This lid shuts a glove port of a vacuum glove box from outside, sealing with a 124 x 3.5 O-ring on the end of a collar, 136 mm outside and 127 bore, that is covered by 0.8 mm of latex. From the collar's axis and end face, a 6 mm upright hinge pin lies 83 mm to the right and 5.7 out, in a fork 34.6 wide with its floor 6 behind the pin and its holes slotted, so that the pin floats 0.25 in and out; an M5 hose fitting sits 54 below and 10 left; and three toggle latches, at 60, 180 and 300° from the hinge, each take four M3 screws, 53 and 64 mm out and 10 either side, their U-bolts passing 77 mm out. Latches pull an estimated 520 N each, air adds 1.35 kN, the lid opens about 100°, ethanol wipes it, and 200 are made yearly.

Air pressure hardly troubles this lid: as a supported disc of 10 mm it sees 1.24 x 0.1 x 65.5² / 10² = 5 MPa. The threads and the hinge set its thickness. The outer latch screws sit right over the seal groove. Their blind holes are 5.3 mm deep, the drill's point goes 0.75 deeper and the groove takes 2.65, which leaves 1.3 mm of sound metal. An 8 mm plate would be drilled through into the groove, and the holes would leak.

The blank is laser cut from 304: a 142 mm disc, inside the U-bolts, with a 34 mm tongue for the fork. Then the groove is machined, the holes tapped and the 6.1 mm pin hole reamed.

The groove's inner wall is 128 mm across, so the O-ring is stretched 3% and stays in when the lid swings. Fully down, it is squeezed 24%.

The tongue ends 5 mm past the pin. A 2.5 mm chamfer on its rear edge lets it turn past the fork's floor; the front edge then lands there and stops the lid at 103°.

The part in build123d (millimetres):

```python
"""Right cover. Z = 0 is the outer face; the hinge's tongue points along X."""

from build123d import *

COVER_D, COVER_T = 142, 10
COVER_GROOVE = (128, 4.5, 2.65)
HINGE_R = 83
TONGUE_W = 34
HEEL = 5
HEEL_CHAMFER = 2.5
PIN_HOLE = 6.1
COVER_TAP = 4.3
BARB_X, BARB_DROP = -10, 54
LATCH_R, LATCH_ANGLES = 78, (60, 180, 300)
LATCH_SCREWS = [(x, y) for x in (-25, -14) for y in (-10, 10)]
LATCHES = [Rot(0, 0, a) * Pos(LATCH_R, 0, 0) for a in LATCH_ANGLES]
COVER_SCREWS = [(latch * Pos(*p)).position for latch in LATCHES for p in LATCH_SCREWS]


def bore(d, start, end, places=((0, 0),)):
    """Cuts holes along Z."""
    with Locations(*[(x, y, (start + end) / 2) for x, y, *_ in places]):
        Cylinder(d / 2, abs(end - start), mode=Mode.SUBTRACT)


def tapped(d, pitch, top, depth, places=((0, 0),)):
    """Cuts blind threads, drilled two pitches deeper."""
    bore(d, top, top - depth, places)
    bore(round(d - pitch, 1), top, top - depth - 2 * pitch, places)


def face_groove(z, inside, width, depth):
    with BuildSketch(Plane.XY.offset(z)) as ring:
        Circle(inside / 2 + width)
        Circle(inside / 2, mode=Mode.SUBTRACT)
    extrude(ring.sketch, amount=depth, both=True, mode=Mode.SUBTRACT)


def cover_outline():
    with BuildSketch() as outline:
        Circle(COVER_D / 2)
        Rectangle(HINGE_R + HEEL, TONGUE_W, align=(Align.MIN, Align.CENTER))
    return outline.sketch


hand = 1

outline = cover_outline()
with BuildPart() as cover:
    extrude(outline, amount=COVER_T, dir=(0, 0, -1))
    chamfer(cover.edges().group_by(Axis.X)[-1].sort_by(Axis.Z)[0], HEEL_CHAMFER)
    face_groove(-COVER_T, *COVER_GROOVE)
    tapped(3, 0.5, 0, COVER_TAP, COVER_SCREWS)
    bore(5, 0, -COVER_T, [(BARB_X, -hand * BARB_DROP)])
    with Locations(Pos(HINGE_R, 0, -COVER_T / 2) * Rot(90, 0, 0)):
        Cylinder(PIN_HOLE / 2, TONGUE_W, mode=Mode.SUBTRACT)

result = cover.part
```
